This is the lower half of a hinged necklace box, visible and used indoors; 50,000 are needed a year. From the centre of its rim plane (x right, y rearward, z up), a lid of the same 100 mm square outline turns 78° about y 47, z 0.25, on 4 mm knuckles spanning 60 mm. The hinge's 1 mm steel leg, 60 mm wide, stands at y 44 to 45 down to z -11.75, its lower corners cut 11.5 x 4.9 mm, and brings 1 N·m; a 20 mm wide spring hooks into it from the front at z -6.25. Inside go 1.2 mm wall linings, a 2.6 mm floor pad with 10 mm free above it, a 79 x 49 x 1.5 mm cover centred at y 13 with 3 mm inserts at x ±36, and a 60 x 30 mm battery board, 2.9 mm high, centred at y 19, whose 20 mm cells, centred at y 16, slide 14 mm forward. From a 7 mm long ear at the board's left rear corner, a 5.4 mm wide tongue runs back to y 45. A switch strip stands on it at x -35.5, y 41.5, and behind the strip, at y 43.7, the shut lid's 1.6 mm switch pin reaches 5.5 mm below the rim. A wire runs from the board to a solder tag, bent forward from the leg at x 25.

The base needs many pockets at different depths, nearly all open to the rim, and a wood finish. Routed MDF, sealed, printed with grain and lacquered, gives both without a large tool. All pockets have 2 mm corners for the cutter.

The cavity is 83 x 80.5 mm and 13 mm deep, which leaves 10.4 mm above the pad. Below it a 1.5 mm rebate takes the cover, and a well down to 17.5 mm takes the board. The well runs forward to y -8.5 so that the cells can slide out. At 20 mm overall height, 2.5 mm of floor remains under most of it.

The leg stands in a kerf 1.2 mm wide, which leaves 0.1 mm for glue on each face. A 32 mm saw cuts it, and its curved ends suit the leg's cut corners. The rear wall is 11 mm thick, against 8.5 mm elsewhere, and keeps 4.9 mm of board in front of the kerf, except where two pockets cut through it: the spring's, 24 mm wide and 8.5 mm deep, and the 6 mm wide tag groove, which is deeper than the kerf. Together they take half of the leg's 60 mm width. A 4.5 mm bevel along the rear edge lets the lid swing without touching wood.

CAD program (CadQuery, mm):

```python
"""Base."""

import cadquery as cq
from math import radians, tan

SIZE, HEIGHT, WALL = 100, 20, 8.5
REAR_WALL = 11  # thicker, for the kerf that holds the hinge's leg
CORNER, EASE, INNER_R = 1, 0.5, 2
EDGE_BEVEL, BASE_ANGLE, HINGE_BEVEL = 4, 30, 4.5
BASE_DEPTH = 13
SIDE, FRONT, REAR = SIZE / 2 - WALL, WALL - SIZE / 2, SIZE / 2 - REAR_WALL
PIN_Y, PIN_Z = 47, 0.25  # the pin stands proud of both rims and their lacquer, so that they meet at the front and never bind at the rear
PIN_L = 60
LEAF_T = 1
LEG_Y = 3
LEG = 12
WINDOW_W = 9
HOOK = 6.5
TAG_X = 25
SAW_D, KERF_W, KERF_RUN = 32, LEAF_T + 0.2, 37  # 0.1 of glue on each face of the leg
SPRING_W = 20
HOOK_W = WINDOW_W - 0.6
KERF_Y, KERF_DEPTH = PIN_Y - LEG_Y + LEAF_T / 2, LEG - PIN_Z
SWITCH_X = 35.5
GROOVE_W = 6
SWITCH_REAR = 45
EAR_L = 7
WELL_W, WELL_FRONT, WELL_REAR, WELL_DEPTH, SOLDER_ROOM = 62, -8.5, 35, 17.5, 0.5  # room to slide the cells out
DOOR_W = 79
DOOR_L = 49
DOOR_T = 1.5
DOOR_Y = 13
DOOR_PLAY = 0.3
SCREW_X = 36
INSERT_D = 3
INSERT_HOLE = 3.5
GRIP = 0.1
RECESS = (0, PIN_L + 1, PIN_Y - LEG_Y - 1, SIZE / 2 + 3, 2.5)
SPRING_POCKET = (0, SPRING_W + 4, REAR - 3, KERF_Y, HOOK + 2)
HOOK_POCKET = (0, HOOK_W + 3, PIN_Y - GROOVE_W, PIN_Y, HOOK + 2)
GROOVE_FRONT = WELL_REAR - EAR_L - 2


def pockets(depth, groove):
    return {"cavity": (0, 2 * SIDE, FRONT, REAR, depth), "hinge recess": RECESS, "spring pocket": SPRING_POCKET,
            "hook pocket": HOOK_POCKET, "tag groove": (TAG_X, GROOVE_W, GROOVE_FRONT, KERF_Y, groove)}


BASE_POCKETS = pockets(BASE_DEPTH, WELL_DEPTH + SOLDER_ROOM) | {
    "cover rebate": (0, DOOR_W + 2 * DOOR_PLAY, DOOR_Y - DOOR_L / 2 - DOOR_PLAY, DOOR_Y + DOOR_L / 2 + DOOR_PLAY, BASE_DEPTH + DOOR_T),
    "cell well": (0, WELL_W, WELL_FRONT, WELL_REAR, WELL_DEPTH),
    "ear pocket": (GROOVE_W / 2 - SWITCH_X, 2 * GROOVE_W, GROOVE_FRONT, WELL_REAR, WELL_DEPTH),
    "switch pocket": (-SWITCH_X, GROOVE_W, GROOVE_FRONT, SWITCH_REAR, WELL_DEPTH)}
BASE_HOLES = (INSERT_D - GRIP, BASE_DEPTH + DOOR_T, BASE_DEPTH + DOOR_T + INSERT_HOLE, [(-SCREW_X, DOOR_Y), (SCREW_X, DOOR_Y)])
edge_angle = BASE_ANGLE
hollows = BASE_POCKETS
holes = BASE_HOLES

part = (
    cq.Workplane("XY")
    .rect(SIZE, SIZE)
    .extrude(-HEIGHT)
    .edges("|Z")
    .fillet(CORNER)
    .faces(">Z")
    .edges()
    .fillet(EASE)
)

# the outer bevel, mitred at the corners
bottom, top = (SIZE + 2 * (z + HEIGHT - EDGE_BEVEL) * tan(radians(edge_angle)) for z in (-HEIGHT, 0))
bevel = (
    cq.Workplane("XY", origin=(0, 0, -HEIGHT))
    .rect(bottom, bottom)
    .workplane(offset=HEIGHT)
    .rect(top, top)
    .loft(ruled=True)
)
part = part.intersect(bevel)

hinge_bevel = (
    cq.Workplane("YZ")
    .center(SIZE / 2, 0)
    .polygon(4, 2 * HINGE_BEVEL)
    .extrude(SIZE / 2, both=True)
)
part = part.cut(hinge_bevel)

for x, width, front, rear, depth in hollows.values():
    pocket = (
        cq.Workplane("XY", origin=(x, (front + rear) / 2, 0))
        .rect(width, rear - front)
        .extrude(-depth)
        .edges("|Z")
        .fillet(INNER_R)
    )
    part = part.cut(pocket)

diameter, _, depth, places = holes
part = part.cut(cq.Workplane("XY").pushPoints(places).circle(diameter / 2).extrude(-depth))

kerf = (
    cq.Workplane("XZ", origin=(0, KERF_Y, 0))
    .center(0, SAW_D / 2 - KERF_DEPTH)
    .slot2D(KERF_RUN + SAW_D, SAW_D)
    .extrude(KERF_W / 2, both=True)
)
part = part.cut(kerf)

result = part
```
